A plastic cable chain, 68 mm wide and 35 mm high, feeds the moving carriage of a gantry. Its lower run has to lie in something fixed to the beam's upright rear wall, with the chain's middle 63.4 mm from that wall. Measured from the pin of the chain's fixed end, the run lies flat for up to about 1,550 mm. That end is held by two M5 screws, 34 mm behind the pin and 38 mm apart. Its foot lies 17.6 mm below the pin. The wall has nine M5 threads to hang things by, 200 mm apart and 10.4 mm above the pin, the first of them 20 mm behind it. Cable clips take M4 screws 70 mm behind the pin, at 33.4, 63.4 and 92.4 mm from the wall. Chain and cables weigh about 3 kg. Indoors, oil mist; 60 a year.

The chain needs a floor, a wall to hang it by and an edge that stops it wandering off. One strip of sheet folded twice gives all three, and the folds stiffen it along its length.

- **Length:** 1,730 mm, from 85 mm behind the pin, past the cable clips, to 1,645 mm in front of it.
- **Floor:** 99 mm clear inside. The chain's outer side runs about 4 mm from the lip.
- **Lip:** 20 mm high, over half the chain's height, so a swaying chain cannot climb out.
- **Back:** 40 mm high, with nine 6.6 mm holes, 200 mm apart and 28 mm above the floor. Their play over M5 screws covers the error over such a length.
- **Chain end and clips:** two 5.5 mm holes for the end, and three M4 threads tapped in the floor.

It is 2.66 mm DC01, which folds well and gives M4 nearly four turns. Paint protects it.

The part in CadQuery (millimetres):

```python
"""Chain tray.

The beam's wall is at x = 0 and the floor's upper face at z = 0. y counts from the middle of the tray's length
toward the chain's fixed end, whose pin is at y = 780; "behind the pin" is +y.
CHAIN_Y, CHAIN_START and TRAY_X count from the gantry's own origin, on the ground under the beam's middle.
"""

import cadquery as cq

CLEAR = {3: 3.4, 4: 4.5, 5: 5.5, 6: 6.6, 8: 9, 10: 11, 12: 13.5}
BEAM_W = 203.2
LANE_Y = 18
END_SCREW_X = 34
END_SCREW_Y = 19
CHAIN_Y, CHAIN_START = 165, (5, 1268)  # the fixed end's pin
TRAY_X, TRAY_L, TRAY_T, TRAY_W, TRAY_LIP, TRAY_BACK, TRAY_SCREW_RISE = 785, 1730, 2.66, 103, 20, 40, 28
TRAY_SCREWS = [k * 200 for k in range(-4, 5)]
CLIP_BACK = 70
CLIP_REACH = 8
TRAY_CLIP_X = CHAIN_START[0] - CLIP_BACK
MOTOR_CABLE_D = 8
ENCODER_CABLE_D = 6
CLIPS = [(CHAIN_Y - LANE_Y, MOTOR_CABLE_D, -1), (CHAIN_Y + LANE_Y, ENCODER_CABLE_D, 1)]
CLIP_SCREWS = [y + side * (d / 2 + CLIP_REACH) for y, d, side in CLIPS]
CLIP_TAPS = [*CLIP_SCREWS, CHAIN_Y]  # M4; the last takes a tie mount for the middle lane

TRAY_LINE = [
    (0, TRAY_BACK),
    (0, -TRAY_T),
    (TRAY_W + TRAY_T / 2, -TRAY_T),
    (TRAY_W + TRAY_T / 2, TRAY_LIP),
    (TRAY_W - TRAY_T / 2, TRAY_LIP),
    (TRAY_W - TRAY_T / 2, 0),
    (TRAY_T, 0),
    (TRAY_T, TRAY_BACK),
]
TRAY_TAPS = [(y - BEAM_W / 2, TRAY_X - TRAY_CLIP_X) for y in CLIP_TAPS]
END_SCREWS = [
    (CHAIN_Y + y - BEAM_W / 2, TRAY_X - CHAIN_START[0] + END_SCREW_X) for y in (-END_SCREW_Y, END_SCREW_Y)
]

# the folded sheet, with its bends rounded inside and then outside
tray = (
    cq.Workplane("XZ")
    .polyline(TRAY_LINE)
    .close()
    .extrude(TRAY_L / 2, both=True)
    .edges("|Y")
    .filter(lambda e: abs(e.Center().z) < 0.01)
    .fillet(TRAY_T)
    .edges("|Y and <Z")
    .fillet(2 * TRAY_T)
)

wall_holes = (
    cq.Workplane("YZ")
    .pushPoints([(y, TRAY_SCREW_RISE) for y in TRAY_SCREWS])
    .circle(CLEAR[6] / 2)
    .extrude(2 * TRAY_T)
)
end_holes = cq.Workplane("XY").pushPoints(END_SCREWS).circle(CLEAR[5] / 2).extrude(-2 * TRAY_T)
tap_holes = cq.Workplane("XY").pushPoints(TRAY_TAPS).circle(4 / 2).extrude(-2 * TRAY_T)

result = tray.cut(wall_holes).cut(end_holes).cut(tap_holes)
```
